A 5 x 20 mm fuse (IEC 60127) on a regulator's board must be changeable with a puller, yet stay put on a shaking engine. Two equal clips hold it, one at each end.

- Fuse caps: 5.2 mm diameter, 5 mm long. The fuse's axis is 11 mm above the board.
- Each clip's centre is 7.25 mm from the fuse's middle.
- The fuse may drift lengthwise, but the stops at its two ends must be 21 to 22.5 mm apart.
- Board holes: 1.6 mm, plated, on the fuse's centre line, 4.15 mm either side of each clip's centre.
- Resin covers the board to 3.5 mm and must not stiffen the spring.
- About 2.5 A rms; the whole fuse comes out with at most 50 N.
- 40,000 a year, damp air up to 70 °C.

The clip is spring, conductor and end stop at once, so I stamp it from 0.4 mm phosphor bronze and tin it.

Two jaws, 5.5 mm wide, curve round the cap and flare out above it as a lead-in. When free they stand 4.7 mm apart, so the cap spreads each by 0.25 mm, with about 4 N. At the base, 6.8 mm below the fuse's axis, that is 27 N mm on a section modulus of 5.5 x 0.4² / 6 = 0.147 mm³, or 185 MPa, which hard bronze bears.

Two legs, 2.4 mm wide, stand on the board with their shoulders and lift the base to 4 mm, 0.5 mm clear of the resin. Pins 1.3 mm wide go on through the holes.

An ear on each jaw folds in behind the fuse's end. With two clips, the stops lie 22.4 mm apart. Ears and legs bend along the grain, so their inside radius is three thicknesses, 1.2 mm.

The part in OpenSCAD (millimetres):

```openscad
// Fuse clip.

$fn = 96;

TAIL = 3;
RESIN_COVER = 3.5;
BEND_R = 0.8;
FUSE_Z = 11;
CAP_D = 5.2;
CLIP_W = 5.5;
CLIP_T = 0.4;
PINCH = 0.25;
CLIP_Z = RESIN_COVER + 0.5;  // the shoulders of its two legs hold the whole spring above the resin
WRAP = 15;
FLARE = 35;
LAND = 0.5;
LIP = 1.2;
CLIP_LEG_W = 2.4;
CLIP_PIN_W = 1.3;
EAR_W = 1.8;  // an ear of each jaw stops the fuse's end
EAR_Z = 4.2;
CLIP_R = BEND_R + CLIP_T / 2;  // to the middle of the strip
JAW_R = (CAP_D + CLIP_T) / 2;
CLIP_BASE = JAW_R - PINCH - CLIP_R - (CLIP_R + JAW_R) * (1 - cos(WRAP)) - LAND * sin(WRAP);
CLIP_RISE = FUSE_Z - CLIP_Z - CLIP_T / 2 - CLIP_R - (CLIP_R + JAW_R) * sin(WRAP) - LAND * cos(WRAP);
GRAIN_R = 3 * CLIP_T;  // for the bends along the grain
CLIP_LEADS = [for (way = [1, -1]) [way * (CLIP_W / 2 + GRAIN_R + CLIP_T / 2), 0]];

// each arm: its bends as [straight, angle, inner radius], then its last straight
JAW = [
    [
        [CLIP_BASE, 90, BEND_R],
        [CLIP_RISE, -WRAP, BEND_R],
        [LAND, 2 * WRAP, CAP_D / 2],
        [LAND, -WRAP - FLARE, BEND_R]
    ],
    LIP
];
EAR = [[[CLIP_W / 2, 90, GRAIN_R]], 0.6];
CLIP_LEG = [[[CLIP_W / 2, -90, GRAIN_R]], CLIP_Z - GRAIN_R];
eps = 0.01;

function along(angle) = [cos(angle), sin(angle)];

// The middle line of a strip, as [point, heading] pairs.
function middle(thickness, bends, last, at, way = 0, i = 0) =
    i == len(bends)
    ? [[at, way], [at + last * along(way), way]]
    : let (
        angle = bends[i][1],
        r = sign(angle) * (bends[i][2] + thickness / 2),
        centre = at + bends[i][0] * along(way) + r * along(way + 90),
        steps = ceil($fn * abs(angle) / 360),
        end = way + angle
    )
    concat(
        [[at, way]],
        [for (k = [0 : steps - 1])
            let (a = way + angle * k / steps)
            [centre - r * along(a + 90), a]],
        middle(thickness, bends, last, centre - r * along(end + 90), end, i + 1)
    );

// A strip that lies on z = 0, runs along +x and bends upward at positive angles.
module bent_strip(width, thickness, bends, last) {
    line = middle(thickness, bends, last, [0, thickness / 2]);
    rotate([90, 0, 0])
        linear_extrude(width, center = true)
            polygon(concat(
                [for (p = line) p[0] - thickness / 2 * along(p[1] + 90)],
                [for (i = [len(line) - 1 : -1 : 0])
                    line[i][0] + thickness / 2 * along(line[i][1] + 90)]
            ));
}

module fuse_clip() {
    translate([0, 0, CLIP_Z]) {
        for (turn = [90, -90])
            rotate(turn) bent_strip(CLIP_W, CLIP_T, JAW[0], JAW[1]);
        for (turn = [0, 180])
            rotate(turn) bent_strip(CLIP_LEG_W, CLIP_T, CLIP_LEG[0], CLIP_LEG[1]);
    }
    for (side = [1, -1])
        translate([0, side * (CLIP_BASE + BEND_R + CLIP_T), CLIP_Z + EAR_Z])
            rotate([side * 90, 0, 0])
                bent_strip(EAR_W, CLIP_T, EAR[0], EAR[1]);
    for (lead = CLIP_LEADS)
        translate([lead[0] - CLIP_T / 2, lead[1] - CLIP_PIN_W / 2, -TAIL])
            cube([CLIP_T, CLIP_PIN_W, TAIL + eps]);
}

fuse_clip();
```
